- Fends loose strapping and film off a laser scanner's box on the left side of a forklift's mast, and off the mast's side below it, down to 500 mm above the floor.
- Datum: the mast's outer side face, the rail's front face and the floor.
- Box: 4 to 100 mm out, front face 7.5 behind the rail's front, from 757 to 967 high. Its inner 75 mm must keep a free view ahead.
- Support: a steel rib along the mast's side, 30 wide behind the rail's front face.
- A shelf at 625 to 645 high reaches 72 out and 20 ahead.
- The carriage passes 80 ahead.
- Load: 20 N at the lower end.
- 200 a year.

The view ahead rules out a plate across the box. Only a narrow strip stands ahead of its outer edge, hung from an arm that passes above the box.

Both come from one sheet of 4 mm S235, laser-cut and folded once. The short leg is welded to the rib. The arm is 50 mm high and lies 23 above the box.

The strip is 46 wide, from 82 to 128 mm out. So 78 mm of the box stays open, and the shelf is cleared by 10. It hangs 19.5 mm ahead of the box and ends 480 above the floor. It has a slot, 16 x 170, in its lower half.

At 20 N on the lower end the strip bends at about 83 MPa just below the arm. A hard knock will bend it, and it is then replaced.

The model, in build123d:

```python
"""Scanner shield. Hangs ahead of the bed scanner, from the left rail.

x to the truck's right, y ahead, z up; the origin is on the floor, midway between the rails and under the front axle.
The mast's outer side face is at x = -340, and the rail's front face at y = 180.
"""

import math
from build123d import *

CUT = Mode.SUBTRACT
STRIP_T = 4  # thickness of the sheet


def sin(angle):
    return math.sin(math.radians(angle))


def tan(angle):
    return math.tan(math.radians(angle))


def track(corners, closed=False):
    """Lines and tangent arcs through corners (u, v) or (u, v, radius)."""
    points, nodes = [Vector(c[0], c[1]) for c in corners], []
    for k, corner in enumerate(corners):
        here = points[k]
        if len(corner) < 3 or not corner[2]:
            nodes.append((here, None, here))
            continue
        back, on = (points[k - 1] - here).normalized(), (points[(k + 1) % len(points)] - here).normalized()
        half = back.get_angle(on) / 2
        reach = corner[2] / tan(half)
        nodes.append((here + back * reach, here + (back + on).normalized() * corner[2] * (1 / sin(half) - 1), here + on * reach))
    edges = []
    for k, (start, middle, end) in enumerate(nodes):
        if middle is not None:
            edges.append(Edge.make_three_point_arc(start, middle, end))
        following = nodes[(k + 1) % len(nodes)][0]
        if (closed or k + 1 < len(nodes)) and (following - end).length > 1e-4:
            edges.append(Edge.make_line(end, following))
    return edges


def outline(corners, on=Plane.XY):
    """A sketch from corners (u, v) or (u, v, radius), facing the way its plane does."""
    face = Face(Wire(track(corners, closed=True)))
    return on * (face if face.normal_at().Z > 0 else -face)


def oblong(u0, u1, v0, v1, radius=0):
    return [(u0, v0, radius), (u1, v0, radius), (u1, v1, radius), (u0, v1, radius)]


def inset(corners, by, closed=True):
    """The same corners moved to the left of their direction of travel: inward, if they run anticlockwise."""
    points, moved = [Vector(c[0], c[1]) for c in corners], []
    for k, corner in enumerate(corners):
        before, after = points[k] - points[k - 1], points[(k + 1) % len(points)] - points[k]
        if not closed and k in (0, len(points) - 1):
            before = after = after if k == 0 else before
        a, b = (Vector(-v.Y, v.X).normalized() for v in (before, after))
        place = points[k] + (a + b) * by / (1 + a.dot(b))
        radius = corner[2] - math.copysign(1, a.cross(b).Z) * by if len(corner) > 2 and corner[2] else 0
        moved.append((place.X, place.Y, radius))
    return moved


def folded(corners, thickness, on=Plane.XY):
    """The section of a folded sheet: corners give one face, and the metal lies to its left."""
    return outline([*corners, *reversed(inset(corners, thickness, closed=False))], on)


def window(corners, on=Plane.XY):
    extrude(outline(corners, on), 2000, both=True, mode=CUT)


def level(z):
    return Plane.XY.offset(z)


RAIL_DEPTH = 120
RAIL_BACK = 330
RAIL_REAR = 60
RAIL_FRONT = RAIL_REAR + RAIL_DEPTH
RIB_T = 10
FRONT_RIB = 30
MAST_HALF = RAIL_BACK + RIB_T

with BuildPart() as shield:
    extrude(folded([(-MAST_HALF, RAIL_FRONT - FRONT_RIB), (-MAST_HALF, 196, 8), (-468, 196)], STRIP_T, level(480)), 560)
    window([(-300, 400), (-300, 990), (-422, 990, 10), (-422, 400)], Plane.XZ)
    window(oblong(-453, -437, 520, 690, 8), Plane.XZ)

result = shield.part
```
